Two parallel rails of 30 mm square steel tube, their inner faces 472 mm apart, form the steering handle of a crane-hung lifter. They need a tie partway along, so that a sideways shove does not rack the handle out of square. At the worst shove, 500 N at the grips, each end of the tie sees a moment of about 100 N m in the handle's plane. Hoses are strapped to it, and the finished handle is painted for indoor use. 200 handles are built a year.

To stop racking, the joints must carry moment, so a flat bar or a round rod with small contact at its ends would serve poorly. I use the rails' own section, 30 × 30 × 2 mm tube in S235. Its ends meet the rails' flat faces over the middle 24 mm of their height. Above and below, the rails' 3 mm corners curve away from the tie's top and bottom walls and leave a groove that opens from 0.2 to 3 mm. The weld fills it, so the ends can be welded all round. With a section modulus of 1,865 mm³ the 100 N m gives 54 MPa.

The piece is sawn square to 472 mm, with no notching. Welding closes both ends, and the air inside would expand and blow through the last of the bead. A 4 mm hole in the middle of the underside lets it out. The bending from a sideways shove changes sign there, so the hole costs no strength.

The part in OpenSCAD (millimetres):

```openscad
// Cross member.

$fn = 96;
eps = 0.01;

BOX_X = 232;
SOCKET_WALL = 4;
RAIL_W = 30;
RAIL_H = 30;
RAIL_WALL = 2;
RAIL_R = 3;
RAIL_X = BOX_X + SOCKET_WALL + RAIL_W / 2;
CROSS_LENGTH = 2 * RAIL_X - RAIL_W;
CROSS_HOLE_D = 4;  // vents the tube while it is welded shut

module rounded_rectangle(w, h, r) {
    offset(r = r)
        square([w - 2 * r, h - 2 * r], center = true);
}

module tube_section(w, h, wall, r) {
    difference() {
        rounded_rectangle(w, h, r);
        rounded_rectangle(w - 2 * wall, h - 2 * wall, r - wall);
    }
}

difference() {
    rotate([90, 0, 90])
        linear_extrude(height = CROSS_LENGTH, center = true)
            tube_section(RAIL_W, RAIL_H, RAIL_WALL, RAIL_R);

    translate([0, 0, -RAIL_H / 2 - eps])
        cylinder(d = CROSS_HOLE_D, h = RAIL_WALL + 2 * eps);
}
```
